- This tube joins a folding hinge to a motor pod on a spraying drone. It serves the clockwise rotors only.
- Datum: the tube's hinge end; distances run outward along its axis.
- Hinge part: bonded seat, 25.1 bore, from 0 to 38.5 mm. A 3 mm pin crosses it at 17.5.
- Motor pod: clamped seat, 25.0 bore, from 318.5 to 369 mm. An M3 bolt crosses it at 355, level with the pod, and a 2.9 mm screw enters from above at 321.7.
- Seen from the hinge, the pod must lean 3 degrees to the left about the tube, so pin and cross bolt stand 93 degrees apart. No adjustment at assembly.
- Peak thrust: 50 N at the motor axis, 406.5 mm from the datum.
- A 5 mm cable and the motor's cooling air pass inside.
- Spray mist and sun; 32,000 a year.

Thrust bends the tube most at the mouth of the hinge seat: 50 N × 368 mm = 18.4 N m. With 25 mm outside and a 1.5 mm wall the section modulus is 614 mm³, so the stress is 30 MPa.

Deflection decides the stock. The phenolic laminate grade is ordered as carbon fibre epoxy tube of at least 70 GPa, which bends 1.5 mm at the motor. The 22 mm bore leaves room for cable and air.

The tube is sawn to 369 mm, which fills both seats. One jig then drills both ends. It puts the 3 mm pin hole and the 3.2 mm cross-bolt hole 93 degrees apart, so the lean is built in and nobody sets it by eye. Both go through two walls. The 3.2 mm hole for the upper screw goes through one wall only.

The part in CadQuery (millimetres):

```python
"""Arm tube. Drilled for the cant of a clockwise rotor. z runs outward from the hinge end; the pod's top lies toward -x."""

import math
import cadquery as cq

ARM_LEN = 434  # fork to motor axis
ARM_D = 25
TUBE_WALL = 1.5
ARM_FROM = 27.5
PIN_AT = 45
PIN_D = 3
POD_NECK = -88
POD_SEAT = -37.5
CANT = 3  # each pod leans about its tube, toward the other arm of its fork
POD_CROSS = -51.5
CROSS_HOLE = 3.2
COLLAR_SCREW = POD_NECK + 3.2


def bore(station, d, angle, walls):
    """A cross hole's cutter, through one wall or both."""
    a = math.radians(angle)
    out = (-math.sin(a), math.cos(a), 0)
    plane = cq.Plane(origin=(0, 0, station), xDir=(0, 0, 1), normal=out)
    return cq.Workplane(plane).circle(d / 2).extrude(ARM_D, both=walls == 2)


start = ARM_FROM - ARM_LEN

# cross holes (station, diameter, degrees from y, walls)
holes = [
    (PIN_AT - ARM_FROM, PIN_D, 90 + CANT, 2),
    (POD_CROSS - start, CROSS_HOLE, 0, 2),
    (COLLAR_SCREW - start, CROSS_HOLE, 90, 1),
]

result = cq.Workplane("XY").circle(ARM_D / 2).circle(ARM_D / 2 - TUBE_WALL).extrude(POD_SEAT - start)
for hole in holes:
    result = result.cut(bore(*hole))
```
